- One of two side members that hang a rover's soil plough and its actuator under the body.
- Datum: the plough's hinge; x toward the blade, z up.
- Two frame bearers, faces at x = -35 and 430, both from z = -25 to 25. The pair spans between them, 41 apart inside.
- Pins across both: hinge, 16, at (0, 0); down stop, 16, at (51, 44.7); actuator, 10, at (280, 82.2).
- Nothing may hang below z = -25.
- Loads for the pair: a stone stops the blade with 1,165 N, 425 below the hinge, so 495 N m between hinge and stop. The stop's force passes 57.6 from the hinge. A stone at the blade's corner adds 3.6 kN lengthwise in each, in opposite directions.
- Actuator: 3.5 kN at most.
- Grit; no heat treatment after welding.
- 2 a year.

All the heavy loads lie in the plate's own plane, so a flat 8 mm plate of 6061 is enough, and it welds to the bearers. It is laser-cut 465 long and 50 high, the bearers' height, with two ears: a low one for the stop and a tall one for the actuator.

The stone puts 495 / 0.0576 = 8.6 kN on the stop pin, 4.3 kN a plate. That presses 34 MPa on an 8 x 16 hole. The bearers hold the 495 N m with 1,065 N over 465, which bends each plate by about 200 N m just behind the stop: 200,000 / (8 x 50² / 6) = 60 MPa, against 110 beside a weld. The hinge hole lies at mid-height, where bending costs least.

The tall ear widens from 29 at its top to 120 at its root. Pin holes are drilled after cutting, 0.3 over the pins, so that they still pass through both plates after welding.

CAD program (CadQuery, mm):

```python
"""Plough cheek, drawn from the rover's origin: the hinge lies at (-550, 405), and y is up. The soil draws the blade down until the plough's horn, the lever that the actuator moves, lies on a pin in the low ears, so the cut doesn't load the actuator."""

from math import cos, radians, sin
import cadquery as cq

RAIL_W = 30
BELLY = 380
BEARER_H = 50
FLOOR_BEARER_X = 600
BAY_X = 140
BAY_HALF = 245
PLOUGH_X = -550
PLOUGH_Z = 405
PLOUGH_DOWN = 48
HORN_R = 90
ACTUATOR_X = -270
PIN_D = 10
PIVOT_D = 16
CHEEK_PLATE = 8
CHEEK_PLAY = 0.3
DOWN_STOP = 58


def sind(angle):
    return sin(radians(angle))


def cosd(angle):
    return cos(radians(angle))


def turned(v, angle):
    """The vector v, turned about z."""
    return cq.Vector(v.x * cosd(angle) - v.y * sind(angle), v.x * sind(angle) + v.y * cosd(angle))


HORN = cq.Vector(-HORN_R * sind(PLOUGH_DOWN / 2), 0, HORN_R * cosd(PLOUGH_DOWN / 2))
CHEEK_HOLES = (PIVOT_D + CHEEK_PLAY, PIN_D + CHEEK_PLAY)
HORN_EDGE = cq.Vector(24, 14), cq.Vector(HORN.x + 11, HORN.z + 14)
HORN_WAY = (HORN_EDGE[1] - HORN_EDGE[0]).normalized()
STOP_PIN = turned(HORN_EDGE[0] + HORN_WAY * DOWN_STOP + turned(HORN_WAY, -90) * (PIVOT_D / 2 + 0.05), -PLOUGH_DOWN)

x0, x1, top, ear = RAIL_W / 2 - FLOOR_BEARER_X, BAY_X - BAY_HALF - RAIL_W / 2, BELLY + BEARER_H, PLOUGH_Z + HORN.z
x, z = PLOUGH_X + STOP_PIN.x, PLOUGH_Z + STOP_PIN.y

cheek = (
    cq.Workplane("XY")
    .polyline([(x0, BELLY), (x1, BELLY), (x1, top), (ACTUATOR_X + 70, top), (ACTUATOR_X + 15, ear + 14), (ACTUATOR_X - 14, ear + 14), (ACTUATOR_X - 50, top),
               (x + 80, top), (x + 22, z + 20), (x - 16, z + 20), (x - 50, top), (x0, top)])
    .close()
    .extrude(CHEEK_PLATE)
)

# the ears' tips, then their roots
cheek = cheek.edges("|Z").filter(lambda e: e.Center().y > top + 1).fillet(10)
cheek = cheek.edges("|Z").filter(lambda e: abs(e.Center().y - top) < 0.01 and x0 + 1 < e.Center().x < x1 - 1).fillet(20)

pivots = cq.Workplane("XY").pushPoints([(PLOUGH_X, PLOUGH_Z), (x, z)]).circle(CHEEK_HOLES[0] / 2).extrude(CHEEK_PLATE)
pin = cq.Workplane("XY").center(ACTUATOR_X, ear).circle(CHEEK_HOLES[1] / 2).extrude(CHEEK_PLATE)

result = cheek.cut(pivots).cut(pin)
```
